The top lid of a cleaning robot swings on two curved arms. This bracket holds their pivots under the hood and stops the open lid.

Datum: the pivot axis on the machine's middle.

- Bonded to the hood's inner face, which lies about 21 above the axis at 20 ahead, 29 over it and 46 at 56 aft. It falls 2 at 90 to each side. The lid's opening starts 63 aft.
- The arms are 10 thick, their inner faces 61 out, with 0.6 of play on each side.
- Each pivot is a shoulder screw, 10 × 16 with M8 thread, put in from the middle and held by a lock nut.
- When open, each arm's straight part, 10 wide, points aft and 24° up from the axis.
- Someone may push the open lid with 50 N, 500 from the axis.
- 200 a year.

The bonded face is curved both ways and both pivots must share one axis, so I make it as one piece, sintered in PA12. No mould is needed for 200.

A pad of 183 × 76, about 9 thick, follows the hood and ends 7 mm before the lid's opening. Two cheeks, 8.5 thick, hang from it outside the arms.

Each cheek's hole is stepped. The shoulder enters 4.8 mm and is drawn up against the step, so the nut clamps the cheek and never the arm: 10 for the arm, 1.2 of play and 4.8 make up the 16. This holds only with a light hand: the step is a ring of 23 mm², which crushes at about 1.1 kN, and an M8 nut tightened as usual pulls over 10 kN and would draw the shoulder in until the arm jams. So the lock nut is run up only until it touches the cheek, at most 1 N m beyond its own drag.

A block over each arm, 27 to 49 from the axis, ends the opening. The push makes 25 N m, or 330 N on each block at 38 mm. Over 22 × 10 that is 1.5 MPa, light work for nylon.

CAD program (FreeCAD, mm):

```python
"""Lid bracket. Bonded under the hood. Drawn in its place in the machine: y runs aft, z up, and the pivot axis lies at y = -712, z = 1042."""

import math

import FreeCAD as App
import Part
from FreeCAD import Vector

X = Vector(1, 0, 0)
SIDES = (1, -1)
WALL = 4
SPLIT = 645  # height of the hood's lower edge
DOME = ((SPLIT, 463, -982, 308, 294, 178), (832, 446, -938, 291, 294, 178), (1018, 466, -896, 287, 343, 187),
        (1079, 410, -839, 175, 343, 204), (1140, 195, -595, -10, 230, 152), (1140, 0, -150, -150, 0, 0))
TAIL_TAPER = 0.98
LID_PIVOT = (-712, 1042)
LID_OPEN = 97
NECK_X = 61
NECK_T = 10
NECK_ANGLE = -73
LID_PIN = 16
NECK_PLAY, LID_CHEEK = 0.6, 8.5  # play on each side of an arm, for the scatter of sintered parts; thickness of a cheek
PAD_T = 9  # pads behind the covers


def outline(points):
    """A face through corners (x, y) or (x, y, radius)."""
    corners = [Vector(p[0], p[1], 0) for p in points]
    edges, ends = [], []
    for k, p in enumerate(corners):
        if len(points[k]) < 3:
            ends.append((p, p))
            continue
        r = points[k][2]
        u = (corners[k - 1] - p).normalize()
        v = (corners[(k + 1) % len(corners)] - p).normalize()
        half = u.getAngle(v) / 2
        start, end = p + u * (r / math.tan(half)), p + v * (r / math.tan(half))
        middle = p + (u + v).normalize() * (r / math.sin(half) - r)
        edges.append(Part.Arc(start, middle, end).toShape())
        ends.append((start, end))
    for a, b in zip(ends, ends[1:] + ends[:1]):
        edges.append(Part.LineSegment(a[1], b[0]).toShape())
    return Part.Face(Part.Wire(Part.sortEdges(edges)[0]))


def rounded(w, h, r, x=0, y=0):
    return outline([(x + s * w / 2, y + t * h / 2, r) for s, t in ((-1, -1), (1, -1), (1, 1), (-1, 1))])


def prism(face, start, end, place=App.Placement()):
    """Extrudes a face from start to end along the normal of its place."""
    body = face.translated(Vector(0, 0, start)).extrude(Vector(0, 0, end - start))
    return body.transformed(place.toMatrix())


def quadrant(n, count):
    """Points of a quarter superellipse of unit size, from (0, 1) to (1, 0)."""
    ways = [(math.sin(math.pi / 2 * k / count), math.sin(math.pi / 2 * (count - k) / count)) for k in range(count + 1)]
    return [(s / (s ** n + c ** n) ** (1 / n), c / (s ** n + c ** n) ** (1 / n)) for s, c in ways]


def nose_curve(w, nose, depth):
    return [(w * s, nose + depth * (1 - c)) for s, c in quadrant(2.3, 8)]


def tail_curve(w, tail, depth):
    return [(w * c, tail - depth * (1 - s)) for s, c in quadrant(2.6, 6)]


def ring(rows, t, steps):
    """Points round a cap at t, on the Bezier curve of its control rows; steps: points along each flank."""
    z, w, nose, tail, fore, aft = (sum(math.comb(5, k) * t ** k * (1 - t) ** (5 - k) * row[i] for k, row in enumerate(rows)) for i in range(6))
    front, rear = nose_curve(w, nose, fore), tail_curve(w * (TAIL_TAPER if steps else 1), tail, aft)
    (x0, y0), (x1, y1) = front[-1], rear[0]
    half = front + [(x0 + (x1 - x0) * (3 - 2 * k) * k * k, y0 + (y1 - y0) * k) for k in (i / (steps + 1) for i in range(1, steps + 1))] + rear
    return [Vector(x, y, z) for x, y in half[::-1]] + [Vector(-x, y, z) for x, y in half[1:-1]]


def heading(a, p, b):
    """The tangent at p of the circle through three points."""
    return ((p - a) * (1 / (p - a).Length ** 2) + (b - p) * (1 / (b - p).Length ** 2)).normalize()


def cap(rows, depth, top, count, steps):
    """The solid under a lofted cap, depth below its outer face."""
    base, knots, wires = ring(rows, 0, steps), [0.0], []
    for a, b in zip(base, base[1:] + base[:1]):
        knots.append(knots[-1] + (b - a).Length)
    for k in range(count + 1):
        points, above = ring(rows, top * k / count, steps), ring(rows, top * k / count + 1e-4, steps)
        sunk = [p - (q - p).cross(heading(a, p, b)).normalize() * depth for a, p, b, q in zip([points[-1], *points], points, [*points[1:], points[0]], above)]
        if k in (0, count):
            sunk = [Vector(p.x, p.y, points[0].z - depth * (k > 0)) for p in sunk]
        curve = Part.BSplineCurve()
        curve.interpolate(Points=sunk, PeriodicFlag=True, Parameters=knots)
        wires.append(Part.Wire([curve.toShape()]))
    return Part.makeLoft(wires, True, False, False, 8)


def dome(depth=0):
    return cap(DOME, depth, 0.94, 16, 6)


def pad_under_top(region):
    """A pad that lies against the top of the hood or the lid, from inside."""
    return prism(region, 1000, 1200).common(dome(WALL + 0.1)).cut(dome(WALL + PAD_T))


def neck_plane(side, x, angle=0):
    """Across the lid's pivot, x from the middle; its own x runs aft, raised by angle."""
    return App.Placement(Vector(side * x, *LID_PIVOT), App.Rotation(X, angle) * App.Rotation(Vector(1, 1, 1), 120))


cheek, x = outline([(-14, -14, 13), (14, -14, 13), (50, 20), (50, 50), (-14, 50)]), NECK_X + NECK_T + NECK_PLAY
pad = pad_under_top(rounded(2 * x + 40, 76, 8, 0, LID_PIVOT[0] + 18))
parts = []
for side in SIDES:
    pivot = Vector(side * x, *LID_PIVOT)
    plate = prism(cheek, 0, side * LID_CHEEK, neck_plane(side, x))
    plate = plate.cut(Part.makeCylinder(8.4 / 2, LID_CHEEK, pivot, X * side))
    plate = plate.cut(Part.makeCylinder(10.2 / 2, LID_PIN - NECK_T - 2 * NECK_PLAY, pivot, X * side))  # the pin's shoulder is drawn up against this step
    stop = prism(rounded(22, 30, 1, 38, 15 + NECK_T / 2 + 0.05), 0, side * (NECK_T + 2), neck_plane(side, NECK_X, NECK_ANGLE + LID_OPEN))
    parts += [plate, stop]
bracket = parts[0].multiFuse(parts[1:]).removeSplitter()
bracket = bracket.common(dome(WALL + 2))
bracket = bracket.fuse(pad).removeSplitter()

result = bracket
Part.show(result)
```
